A square key turns this bevel pinion, which drives a chuck's scroll ring at 5:1. Each chuck has two, so 6,000 a year.

Distances run outward from the chuck's axis, along the pinion. It enters from the rim, at 100, through a 36 H7 seat in the wall that starts at 76.5. Its inner end runs in a 16 H7 hole from 34.5 to 47. The ring has 50 straight bevel teeth, module 3 at radius 75, pressure angle 30°, reaching from 54.9 to 74.5; the cones meet on the chuck's axis. A fixed 5.8 mm pin crosses at 90, with its centreline 14 aside of the pinion's axis, and must hold the pinion in.

The key is 11.85 square with 20 mm flats. It brings up to 160 N·m. The mesh pushes the pinion outward with 1.4 kN. Chips fall into the key's opening, and nothing may stand above the rim.

Five to one against 50 teeth means ten teeth. The 30° pressure angle and an addendum of 2.7 mm keep so few from being undercut. They carry 12.5 kN, so the part is 20MnCr5, turned from bar, broached, milled, case-hardened and ground.

The teeth are 35.2 across at their large end, so they pass through the seat ahead of the 35.94 journal. The 15.94 pilot carries about half the load, near 236 MPa in bending at its root, where a 1 mm fillet eases the corner.

A groove 6.2 wide, with a 21.4 floor, takes the pin with 0.4 of play. The key's socket lies inside this groove and leaves 2.6 mm of wall at its corners, the thinnest place. The socket is 12 square and 17 deep; its drilling goes 3 mm further, for chips. The outer end stops at 98, 2 mm below the rim.

The model, in FreeCAD:

```python
"""Pinion. Along +x, with the apex of its cones at the origin."""

import FreeCAD as App
import Part
from FreeCAD import Vector
from math import acos, cos, isclose, pi, radians, sin, tan

CHAMFER = 1
BREAK = 0.5
RUN = 0.06
MODULE, PINION_TEETH, SCROLL_TEETH = 3, 10, 50
PRESSURE_ANGLE = 30
ADDENDUM = 0.9 * MODULE
THICKER = 0.1
PINION_PITCH_R, SCROLL_PITCH_R = MODULE * PINION_TEETH / 2, MODULE * SCROLL_TEETH / 2
PILOT_D = 16
PILOT_X = 35.5
TOE_X, HEEL_X, JOURNAL_X, PINION_END = 54, 74.5, 78, 98
JOURNAL_D, NECK_D, GROOVE_W, GROOVE_R = 36, 21.4, 6.2, 1
SQUARE, SOCKET_DEPTH, SOCKET_DRILL, SOCKET_SINK, CHIP_ROOM = 12, 17, 12.4, 17, 3  # for a 12 mm square chuck key
PIN_X = 90
X_AXIS = Vector(1, 0, 0)


def turned(*points):
    """Revolves an outline of (x, radius) points about the X axis."""
    outline = [Vector(x, r, 0) for x, r in points]
    return Part.Face(Part.makePolygon(outline + outline[:1])).revolve(Vector(), X_AXIS, 360)


def drill_point(d):
    return d / 2 * tan(radians(20))


def pinion_flank(share):
    """A point of a gap's involute flank at the pitch cone's large end; share runs from the base circle to just over the tip."""
    alpha = radians(PRESSURE_ANGLE)
    base = PINION_PITCH_R * cos(alpha)
    roll = share * tan(acos(base / (PINION_PITCH_R + MODULE)))
    turn = (pi * MODULE / 2 - THICKER) / 2 / PINION_PITCH_R - (tan(alpha) - alpha) + roll
    return Vector(0, sin(turn) - roll * cos(turn), cos(turn) + roll * sin(turn)) * base


def pinion_tips():
    """The tip cone, as (x, radius)."""
    return [(x, x * (PINION_PITCH_R + ADDENDUM) / SCROLL_PITCH_R) for x in (TOE_X, HEEL_X)]


def gap_section(x):
    """The outline of a gap between teeth, across the axis at x."""
    flank = [pinion_flank(k / 6) * (x / SCROLL_PITCH_R) for k in range(7)]
    start = flank[0]
    # The root arc runs on from both flanks, tangent to the radii at their ends
    root = Vector(x, 0, start.Length * (start.Length - start.y) / start.z)
    right = [Vector(x, p.y, p.z) for p in flank]
    left = [Vector(x, -p.y, p.z) for p in reversed(flank)]
    top = Vector(x, 0, JOURNAL_D)
    right_curve, left_curve = Part.BSplineCurve(), Part.BSplineCurve()
    right_curve.interpolate(right)
    left_curve.interpolate(left)
    return Part.Wire([
        right_curve.toShape(),
        Part.LineSegment(right[-1], top).toShape(),
        Part.LineSegment(top, left[0]).toShape(),
        left_curve.toShape(),
        Part.Arc(left[-1], root, right[0]).toShape(),
    ])


pilot, journal, neck = (PILOT_D - RUN) / 2, (JOURNAL_D - RUN) / 2, NECK_D / 2
near, far = PIN_X - GROOVE_W / 2, PIN_X + GROOVE_W / 2
pinion = turned((PILOT_X, 0), (PILOT_X, pilot - BREAK), (PILOT_X + BREAK, pilot), (TOE_X, pilot), *pinion_tips(), (HEEL_X, neck),
                (JOURNAL_X, neck), (JOURNAL_X, journal - CHAMFER), (JOURNAL_X + CHAMFER, journal), (near, journal), (near, neck), (far, neck),
                (far, journal), (PINION_END - CHAMFER, journal), (PINION_END, journal - CHAMFER), (PINION_END, 0))
# Turn the seam into a gap between teeth, clear of the gap's root
pinion = pinion.rotated(Vector(), X_AXIS, 360 / PINION_TEETH / 4)
circles = [e for e in pinion.Edges if isinstance(e.Curve, Part.Circle)]
corners = [e for e in circles if isclose(e.Curve.Radius, neck)]
corners += [e for e in circles if isclose(e.Curve.Radius, pilot) and isclose(e.Curve.Center.x, TOE_X)]
pinion = pinion.makeFillet(GROOVE_R, corners)

# Bevel teeth
gap = Part.makeLoft([gap_section(x) for x in (TOE_X - GROOVE_R, HEEL_X + 1)], True, True)
pinion = pinion.cut([gap.rotated(Vector(), X_AXIS, (k + 0.5) * 360 / PINION_TEETH) for k in range(PINION_TEETH)])

# Key socket
drill_end = PINION_END - SOCKET_DEPTH - CHIP_ROOM
pinion = pinion.cut(turned((PINION_END, 0), (PINION_END, SOCKET_SINK / 2), (PINION_END - (SOCKET_SINK - SOCKET_DRILL) / 2, SOCKET_DRILL / 2),
                           (drill_end, SOCKET_DRILL / 2), (drill_end - drill_point(SOCKET_DRILL), 0)))
square = Part.makeBox(SOCKET_DEPTH, SQUARE, SQUARE, Vector(PINION_END - SOCKET_DEPTH, -SQUARE / 2, -SQUARE / 2))
square = square.makeFillet(CHAMFER, [e for e in square.Edges if isclose(e.Length, SOCKET_DEPTH)])
pinion = pinion.cut(square)

result = pinion
Part.show(result)
```
